- Closes the underside of a robot's cast base, so that cables and a belt drive stay covered when the arm is lifted.
- The base stands flat on a bench. Six bosses with M4 threads end 7 mm above the bench; plate and fasteners must fit in that height.
- Positions from the base axis (x across, y to the rear): (±51, −50), (±76, 112), (±66, 203).
- Opening: a circle of radius 78 round the axis, a neck 120 wide, then a box 164 wide from y = 106 to 209.
- Carries only its own weight. Indoors, dry.
- 200 a year.

Height decides the thickness. An M4 pan head is 3.1 mm high, so a 3 mm plate leaves 7 − 3 − 3.1 = 0.9 mm over the bench. A 4 mm plate would press the heads onto it, and the base would rock.

Nothing loads the plate, so plain S235 is enough; it weighs about 0.9 kg. Laser cutting gives the keyhole outline and all holes in one pass with no tool, and zinc keeps it from rusting.

The outline follows the opening with 1 mm of gap all round, which takes up the raw casting's scatter. The six holes are 4.5 mm. Their centres lie only 5 to 6 mm from the edge, which is acceptable for a cover that holds just itself.

CAD program (build123d, mm):

```python
"""Bottom plate, drawn upside down: z = 0 is the face on the bosses, and z points down to the bench. The origin is on the base axis."""

import math
from collections import namedtuple
from functools import cache
from build123d import *

BASE_WALL = 12
PITCH = {2.5: 0.45, 3: 0.5, 4: 0.7, 5: 0.8, 6: 1, 8: 1.25, 12: 1.75}
CLEAR = {2.5: 2.9, 3: 3.4, 4: 4.5, 5: 5.5, 6: 6.6, 12: 13.5}
BARREL = 90
NECK = 66
BOX_X = 88
BOX_FRONT = 100
BOX_BACK = 215
BOX_WALL = 6
BOTTOM_PLATE = 3
BOTTOM_SCREWS = [(s * x, y) for x, y in ((51, -50), (76, 112), (66, 203)) for s in (-1, 1)]


def shifted(corners, inward):
    """Corners (u, v, radius), listed anticlockwise, with every side moved inward."""
    out = []
    for before, (u, v, r), after in zip(corners[-1:] + corners, corners, corners[1:] + corners):
        a, b = (Vector(u, v) - Vector(before[:2])).normalized(), (Vector(after[:2]) - Vector(u, v)).normalized()
        at = Vector(u, v) + Vector(-a.Y - b.Y, a.X + b.X) * (inward / (1 + a.dot(b)))
        out.append((at.X, at.Y, r and max(r - inward * math.copysign(1, a.cross(b).Z), 1.5)))
    return out


def joined(bends):
    """A face from arcs (start, middle, end) and the straight lines between them."""
    edges = []
    for (start, middle, end), following in zip(bends, bends[1:] + bends):
        if (end - start).length > 1e-6:
            edges.append(Edge.make_three_point_arc(start, middle, end))
        if (following[0] - end).length > 1e-6:
            edges.append(Edge.make_line(end, following[0]))
    return Face(Wire(edges))


def outline(corners, inward=0):
    """A polygon with rounded corners (u, v, radius)."""
    corners, bends = shifted(corners, inward), []
    for before, (u, v, r), after in zip(corners[-1:] + corners, corners, corners[1:] + corners):
        at = Vector(u, v)
        a, b = (Vector(before[:2]) - at).normalized(), (Vector(after[:2]) - at).normalized()
        half = math.acos(a.dot(b)) / 2
        bends.append((at + a * (r / math.tan(half)), at + (a + b).normalized() * (r / math.sin(half) - r), at + b * (r / math.tan(half))))
    return joined(bends)


def disc(d, u=0, v=0):
    return Face(Wire.make_circle(d / 2)).moved(Pos(u, v))


def half_section(points):
    """A profile (radius, z), ready to be revolved about Z."""
    return Face(Wire.make_polygon([(r, 0, z) for r, z in points]))


Screws = namedtuple("Screws", "kind size length grip spots")  # spots: under each head, z toward the driver; grip: down to the thread


def drillings(bores):
    """The room that holes take, with thread, countersink and drill point."""
    solids = []
    for b in bores:
        r, core = b.d / 2, (b.d - PITCH[b.d]) / 2 if b.tap else b.d / 2
        mouth = [(b.sink / 2, 0), (r, r - b.sink / 2)] if b.sink else [(r, 0)]
        thread = [(r, -b.tap), (core, -b.tap)] if b.tap else []
        points = [(0, 0), *mouth, *thread, (core, -b.depth), (0, -b.depth - 0.6 * core)]
        solids.append(Solid.revolve(half_section(points), 360, Axis.Z).moved(b.at))
    return solids


Z = Vector(0, 0, 1)
BOTTOM_SET = Screws("ISO7045", 4, 10, BOTTOM_PLATE, [Pos(x, y, BOTTOM_PLATE) for x, y in BOTTOM_SCREWS])


def base_plan(inset=0):
    """Neck and rear box, seen from above."""
    half = [(NECK, 0, 0), (NECK, BOX_FRONT, 4), (BOX_X, BOX_FRONT, 9), (BOX_X, BOX_BACK, 9)]
    return outline(half + [(-x, y, r) for x, y, r in half[::-1]], inset)


Sheet = namedtuple("Sheet", "face thickness holes")  # face: what the laser cuts; holes: drilled and tapped afterwards


def pierced(face, cuts):
    return face.cut(*cuts).faces()[0]


def clearances(screws):
    return [disc(CLEAR[screws.size], s.position.X, s.position.Y) for s in screws.spots]


@cache
def bottom_plate():
    plan = (disc(2 * (BARREL - BASE_WALL - 1)) + base_plan(BOX_WALL + 1)).clean().faces()[0]
    return Sheet(pierced(plan, clearances(BOTTOM_SET)), BOTTOM_PLATE, [])


sheet = bottom_plate()

with BuildPart() as plate:
    extrude(sheet.face, amount=sheet.thickness, dir=Z)
    if sheet.holes:
        add(drillings(sheet.holes), mode=Mode.SUBTRACT)

result = plate.part
```
